Cooling air for a server power supply enters through this part, in the front plate ahead of a fan. Dimensions are from the centre of the plate's window, with y back from the plate's face.

Requirements:
- Window 66.3 mm wide and 101 mm high, corner radius 0.5 mm, in 1 mm steel sheet.
- A bulkhead lies at y 6.
- In front, keep within 80 x 115 mm; the rack's door closes at 35 mm.
- Pass 7.6 litres of air a second with little resistance.
- Keep out a 12 mm finger.
- Go on from the front by hand, with no screws in sight.
- Flame-retardant to V-0, since mains parts lie behind.
- The mould has two halves and no slides. Yearly need: 60,000.

Fifteen horizontal louvres at 7.35 mm pitch fill the window. Each is 1.7 mm thick, so the widest gap is 5.8 mm: open to air, closed to a 12 mm finger. Two ribs and two outer bars tie them together. The front bows out to 10.5 mm.

It is moulded in PC-ABS V0, which is tough enough for snap hooks. The parting lies 4.5 mm in front of the plate, and louvres and ribs taper 0.6° both ways from it.

A spigot enters the window with 0.15 mm clearance a side and locates the part. Four hooks hold it, each catching 0.55 mm behind the sheet. Their arms are 1 mm thick and about 5.6 mm long, so snapping in strains them by 1.5 x 1 x 0.55 / 5.6² = 2.6 %, acceptable for a single fitting. The hooks stand midway between louvres, where mould pins can reach their catches from the front without slides.

CAD program (FreeCAD, mm):

```python
"""Grille."""

import math
import FreeCAD as App
import Part
from FreeCAD import Vector

T = 1
DRAFT = 0.6
GRILLE_W = 75.5
LOUVRES, LOUVRE_PITCH, LOUVRE_T = 15, 7.35, 1.7
RIB_X, BAR_X, BAR_W = 12, 32, 2
CREST, HOLLOW, EDGE = 10.5, 7.5, 6.8  # how far a louvre stands out at the ribs, between them and at its ends
PARTING, SPIGOT = -4.5, 3
WINDOW = (66.3, 101)  # in the front plate
HOOK_Z, HOOK_W, HOOK_T, BARB = 4.5 * LOUVRE_PITCH, 3.5, 1, 0.7
SLOPE = math.tan(math.radians(DRAFT))


def blade(at, thick, y0, y1):
    """The section of a louvre or rib, drafted both ways from the parting."""
    half = [(thick / 2 - abs(y - PARTING) * SLOPE, y) for y in (y0, PARTING, y1)]
    return [(at + x, y) for x, y in half] + [(at - x, y) for x, y in half[::-1]]


def prism(points, along):
    """A closed polygon, extruded."""
    return Part.Face(Part.makePolygon(points + points[:1])).extrude(along)


def arc_middle(start, stop, sagitta):
    """The middle of an arc that bulges to the right of its chord."""
    chord = stop - start
    return (start + stop) * 0.5 + Vector(chord.y, -chord.x, 0).normalize() * sagitta


end, top, reach = GRILLE_W / 2, (LOUVRES - 1) / 2 * LOUVRE_PITCH, WINDOW[0] / 2 - 0.15

louvres = []
for k in range(LOUVRES):
    back = SPIGOT if 0 < k < LOUVRES - 1 else 0
    section = blade(k * LOUVRE_PITCH - top, LOUVRE_T, -CREST, back)
    louvres.append(prism([Vector(-end, y, z) for z, y in section], Vector(2 * end, 0, 0)))

# inner ribs
rib_top = WINDOW[1] / 2 - 0.15
ribs = [
    prism([Vector(x, y, -rib_top) for x, y in blade(at, LOUVRE_T, -CREST, SPIGOT)], Vector(0, 0, 2 * rib_top))
    for at in (-RIB_X, RIB_X)
]

# their ends, and the outer bars
bars = [
    prism([Vector(x, y, -top) for x, y in blade(at, LOUVRE_T, -CREST, 0)], Vector(0, 0, 2 * top))
    for at in (-RIB_X, RIB_X)
]
for at in (-BAR_X, BAR_X):
    bars.append(Part.makeBox(BAR_W, 2, 2 * top, Vector(at - BAR_W / 2, PARTING - 2, -top)))

# the bowed plan, hollow in the middle
inner = Vector(RIB_X - 1, -CREST, 0)
crest = Vector(RIB_X + 1, -CREST, 0)
edge = Vector(end - 2.2, -EDGE, 0)
side = Vector(end, PARTING, 0)
bow = arc_middle(crest, edge, 150 - math.sqrt(150**2 - ((edge - crest).Length / 2) ** 2))
turn = (side - edge).getAngle(Vector(1, 0.2, 0))
corner = arc_middle(edge, side, (side - edge).Length / 2 * math.tan(turn / 2))
inner_l, crest_l, bow_l, edge_l, corner_l, side_l = [
    Vector(-p.x, p.y, 0) for p in (inner, crest, bow, edge, corner, side)
]
back_edges = Part.makePolygon([
    side,
    Vector(end + PARTING * SLOPE, 0, 0),
    Vector(reach, 0, 0),
    Vector(reach - 0.05, SPIGOT, 0),
    Vector(-(reach - 0.05), SPIGOT, 0),
    Vector(-reach, 0, 0),
    Vector(-(end + PARTING * SLOPE), 0, 0),
    side_l,
]).Edges
outline = Part.Wire([
    Part.Arc(inner_l, Vector(0, -HOLLOW, 0), inner).toShape(),
    Part.makeLine(inner, crest),
    Part.Arc(crest, bow, edge).toShape(),
    Part.Arc(edge, corner, side).toShape(),
    *back_edges,
    Part.Arc(side_l, corner_l, edge_l).toShape(),
    Part.Arc(edge_l, bow_l, crest_l).toShape(),
    Part.makeLine(crest_l, inner_l),
])
plan = Part.Face(outline).extrude(Vector(0, 0, 2 * (top + 1)))
plan.translate(Vector(0, 0, -(top + 1)))

# snap hooks
root = BAR_X + BAR_W / 2
hook = prism(
    [Vector(root + x, y, HOOK_Z - HOOK_W / 2)
     for x, y in ((0, PARTING), (0.05, T + 0.15), (BARB, T + 0.15), (BARB, T + 0.6),
                  (-0.2, SPIGOT + 0.6), (0.1 - HOOK_T, SPIGOT + 0.6), (-HOOK_T, PARTING))],
    Vector(0, 0, HOOK_W),
)
hooks = [hook, hook.mirror(Vector(0, 0, 0), Vector(1, 0, 0))]
hooks += [h.mirror(Vector(0, 0, 0), Vector(0, 0, 1)) for h in hooks]

grille = louvres[0].multiFuse(louvres[1:] + ribs + bars).removeSplitter()
result = grille.common(plan).multiFuse(hooks).removeSplitter()
Part.show(result)
```
